In a cart's hub motor the stator stands still on a hollow axle while the rim turns round it. This piece joins the two. Datum: the stator's middle at z = 0, outboard positive.

- Axle: seat 17.04 mm in diameter, outboard from a 23 mm shoulder at z = -4. A 5 mm wide key, 12 long and centred at z = 4, stands 2 mm out of it.
- Stator: bore 56 mm, from z = -14 to 14, solid iron out to R31. It goes on from the inboard side.
- A bearing begins at z = 17.3. It sits in a cover that turns with the rim, and whose face is at z = 17 out to R24.
- Motor leads leave the axle at z = -12 and must bend outward round the stator's inboard end.
- Torque: up to 20 N m, when the motor brakes the wheel from full speed, in both directions.
- The stator sheds up to 82 W, partly through this piece.
- Closed hub, indoors. 80 a year.

Torque and heat both pass from the stator's bore to the axle, so the carrier is solid 6061-T6, turned in two set-ups.

The outer seat is 55.92 mm, which leaves a glue gap of 0.08 mm on the diameter. At 20 N m the bond carries 20 / 0.028 = 714 N over 4,900 mm², or 0.15 MPa. A lip of R30 at z = 14 stops the stator endwise.

The 17 mm bore is pressed on the axle with 0.04 mm of interference, and a broached keyway backs it up. The key's straight flank is 7 × 2 mm. At R9.5 it takes 2,100 N, which is 150 MPa and well under the alloy's yield.

The inboard side is a cup, 49 mm across and 10 mm deep, where the leads turn outward. Its wall is still 3.5 mm thick. Six 9 mm holes on R17.5 lighten the web. The outboard face, at z = 15.5, clears the bearing by 1.8 mm and the turning cover by 1.5 mm.

CAD program (build123d, mm):

```python
"""Stator carrier."""

import math
from build123d import *

LEAD = 0.5  # lead-in chamfer
AXLE_SEAT = 17
AXLE_SEAT_Z = -4
KEY_W = 5
KEY_HUB = 2.3
CARRIER_R, CARRIER_LIP_R, CARRIER_TOP, CARRIER_ROOM_R, CARRIER_HOLE_R, CARRIER_HOLE_D = 28, 30, 15.5, 24.5, 17.5, 9
BOND = 0.08
STACK_HALF = 14


def polar(r, angle):
    return r * math.cos(math.radians(angle)), r * math.sin(math.radians(angle))


def eased(points, closed=True):
    """Lines and arcs (start, end, middle or None) through corners; a corner's third value is a radius, or, if negative, a chamfer."""
    stations = []
    for i, (x, y, *size) in enumerate(points):
        here = Vector(x, y)
        if not size or not closed and i in (0, len(points) - 1):
            stations.append((here, None, here))
            continue
        back, on = ((Vector(*p[:2]) - here).normalized() for p in (points[i - 1], points[(i + 1) % len(points)]))
        half = math.radians(back.get_angle(on)) / 2
        leg = size[0] / math.tan(half) if size[0] > 0 else -size[0]
        middle = here + (back + on).normalized() * (size[0] / math.sin(half) - size[0]) if size[0] > 0 else None
        stations.append((here + back * leg, middle, here + on * leg))
    parts = []
    for i, (start, middle, end) in enumerate(stations):
        parts.append((start, end, middle))
        if closed or i < len(stations) - 1:
            parts.append((end, stations[(i + 1) % len(stations)][0], None))
    return [p for p in parts if (p[0] - p[1]).length > 1e-6]


def outline(points, plane=Plane.XY):
    with BuildSketch(plane) as sketch:
        with BuildLine():
            for start, end, middle in eased(points):
                Line(start, end) if middle is None else ThreePointArc(start, middle, end)
        make_face()
    return sketch.sketch


CARRIER_HOLES = [polar(CARRIER_HOLE_R, 60 * k) for k in range(6)]

seat = CARRIER_R - BOND / 2
with BuildPart() as carrier:
    revolve(outline([(AXLE_SEAT / 2, AXLE_SEAT_Z, -LEAD), (CARRIER_ROOM_R, AXLE_SEAT_Z), (CARRIER_ROOM_R, -STACK_HALF), (seat, -STACK_HALF, -LEAD), (seat, STACK_HALF), (CARRIER_LIP_R, STACK_HALF),
                     (CARRIER_LIP_R, CARRIER_TOP, -LEAD), (AXLE_SEAT / 2, CARRIER_TOP)], Plane.XZ), Axis.Z)
    with Locations(*CARRIER_HOLES):
        Hole(CARRIER_HOLE_D / 2)
    Box(KEY_W, AXLE_SEAT / 2 + KEY_HUB, 4 * CARRIER_TOP, align=(Align.CENTER, Align.MIN, Align.CENTER), mode=Mode.SUBTRACT)

result = carrier.part
```
